Each arm of our toy robot is a hollow shell split lengthwise into two halves; this is the half without a rim. The other half copies your outline and folds a 0.25 mm rim over your edge by 0.85 mm.

Datum is the shoulder rod's axis where it crosses the seam plane.
- The rod is 1.5 mm thick and square to the seam.
- On the left arm a 2.7 mm coil spring presses on this half, on the right arm a 4.8 mm cap. Both bear 4.5 mm from the seam, with 8 N, or some 15 N when a hand grips the toy.
- The wrist is 14.9 mm forward and 31.8 mm down, and faces forward, 29 degrees below level.
- There the arm closes on a claw's neck, 4.6 mm wide and 2 mm thick, centred on the seam.

The arm turns all round beside the body, so stay within 9 mm of the seam. It should look like a jointed robot arm. 32,000 a year.

The shape is a shallow shell with one open side, so I draw it from 0.25 mm DC01, painted flat, then trim and pierce it. A shoulder pad, a tapering upper arm, a round elbow and a forearm suggest the joints. The elbow is the deepest place at 7.2 mm, inside the 9 mm allowed.

Round the rod the face lies 4.5 mm from the seam, where spring or cap bears, with a 1.6 mm hole for the rod.

A flat flange runs along the seam, 1.7 mm wide at the pad and the wrist. The other half's rim laps 0.85 mm of it, and the remainder leaves room for the 0.5 mm blend into the arm. Under its back the elbow bulges 0.7 mm past the forearm's side. An outline parallel to the forearm would leave only 1.0 mm of flange there, where rim and blend need 1.35 mm, so the rim would fold onto the blend. I therefore set that corner of the outline 0.4 mm further back and 0.4 mm further down, which leaves 1.4 mm. I ask the other half's designer to move the same corner of its flange and rim as far. The flange ends square at the wrist, where the forearm closes with rounded edges. A notch there, 4.7 mm wide and 1 mm deep, takes half the claw's neck, and the other half takes the rest.

CAD program (build123d, mm):

```python
"""Plain arm half."""

import math
from functools import cache
from build123d import *

TIN = 0.25
ROD_HOLE = 1.6
PAD_Y, PAD_L, PAD_H, PAD_HALF, PAD_ROUND = 5.3, 11.4, 5.4, 5.6, 2.5
UPPER_ARM = ((PAD_Y, 10.6, 4.5), (-3, 10.6, 4.5), (-19, 12.8, 5.1))  # y, length, half the thickness
ARM_ROUND, ARM_BLEND, FLANGE_BLEND = 2.6, 0.8, 0.5
ELBOW_Y, ELBOW_R, ELBOW_L, ELBOW_ROUND = -20.3, 7.2, 14.2, 4
FOREARM_Y, FOREARM_AT, FOREARM_L, FOREARM_W, FOREARM_HALF = -23.6, 61, 17, 9.4, 4.7
WRIST_ROUND = 1.5
FLANGE = 1.7
ELBOW_CORNER = 0.4  # the flange's corner under the elbow lies so much further back and down, to keep the rim off the blend
CLAW_T = 2
CLAW_NECK = 4.6


def tan(angle):
    return math.tan(math.radians(angle))


BELOW = (Align.CENTER, Align.CENTER, Align.MAX)
WRIST = Location((0, FOREARM_Y), -90 - FOREARM_AT) * Pos(FOREARM_L, 0)  # x out of the wrist, y to its underside


@cache
def arm_form(inset=0.0):
    """Shoulder pad, upper arm, elbow and forearm of both halves, solid."""
    with BuildPart() as forearm:
        Box(FOREARM_L + 2 - inset, FOREARM_W - 2 * inset, 2 * (FOREARM_HALF - inset), align=(Align.MAX, Align.CENTER, Align.CENTER))
        fillet(forearm.edges().filter_by(Axis.X), ARM_ROUND - inset)
        fillet(forearm.faces().sort_by(Axis.X)[-1].edges(), WRIST_ROUND - inset)
    with BuildPart() as elbow:
        Cylinder(ELBOW_R - inset, ELBOW_L - 2 * inset, rotation=(0, 90, 0))
        fillet(elbow.edges().filter_by(GeomType.CIRCLE), ELBOW_ROUND - inset)
    with BuildPart() as pad:
        Box(PAD_L - 2 * inset, PAD_H - 2 * inset, 2 * (PAD_HALF - inset))
        fillet(pad.edges(), PAD_ROUND - inset)
    with BuildPart() as form:
        for y, length, half in UPPER_ARM:
            with BuildSketch(Plane.XZ.offset(-y)):
                RectangleRounded(length - 2 * inset, 2 * (half - inset), ARM_ROUND - inset)
        loft(ruled=True)
        add([Pos(0, PAD_Y) * pad.part, Pos(0, ELBOW_Y) * elbow.part, WRIST * Pos(-inset, 0) * forearm.part])
        fillet(form.edges(Select.NEW), ARM_BLEND + inset)
    return form.part


def arm_outline(beyond):
    """The edge of the seam's flange, so far beyond the arm; it ends square at the wrist."""
    top, shoulder, elbow = PAD_Y + PAD_H / 2 + beyond, PAD_L / 2 + beyond, ELBOW_L / 2 + beyond
    side = FOREARM_W / 2 + beyond
    upper, lower = [(WRIST * Pos(-0.3, y)).position for y in (-side, side)]
    crook = (-elbow, upper.Y + (-elbow - upper.X) / tan(FOREARM_AT))
    point = (elbow + ELBOW_CORNER, lower.Y + (elbow - lower.X) / tan(FOREARM_AT) - ELBOW_CORNER)
    with BuildSketch() as outline:
        Polygon(upper, lower, point, (shoulder, top), (-shoulder, top), crook, align=None)
        fillet(outline.vertices().group_by(Axis.Y)[-1], PAD_ROUND + beyond - 0.4)
        fillet(outline.vertices().sort_by_distance(point)[0], ELBOW_ROUND + beyond)
        fillet(outline.vertices().sort_by_distance(crook)[0], 3.5 - beyond)
    return outline.sketch


@cache
def arm_side(inset=0.0):
    """One side of the arm, solid; up to the wrist it blends into the flange."""
    cuff = Plane(WRIST * Pos(-WRIST_ROUND - 0.3, 0) * Plane.YZ.location)
    with BuildPart() as wrist:
        add(arm_form(inset))
        split(bisect_by=Plane.XY)
        split(bisect_by=cuff)
    with BuildPart() as side:
        add(arm_form(inset))
        with Locations((0, 0, TIN - inset)):
            Box(100, 100, ELBOW_L, align=BELOW)
        fillet(side.edges(Select.NEW), FLANGE_BLEND + inset)
        extrude(Pos(Z=-inset / 2) * arm_outline(FLANGE - 0.2), amount=ELBOW_L, dir=(0, 0, 1), mode=Mode.INTERSECT)
        split(bisect_by=cuff, keep=Keep.BOTTOM)
        add(wrist.part)
    return side.part


def arm_half(flange):
    """The hollow half of the arm on that flange, with a notch for the claw."""
    with BuildPart() as half:
        add(arm_side(0.0))
        add(flange)
        add(arm_side(TIN), mode=Mode.SUBTRACT)
        with Locations(WRIST):
            Box(3, CLAW_NECK + 0.1, CLAW_T + 0.05, mode=Mode.SUBTRACT)
    return half.part


def plain_flange():
    with BuildPart() as flange:
        extrude(arm_outline(FLANGE), amount=TIN, dir=(0, 0, 1))
    return flange.part


with BuildPart() as half:
    add(mirror(arm_half(plain_flange()), Plane.XY, mode=Mode.PRIVATE))
    Hole(ROD_HOLE / 2)

result = half.part
```
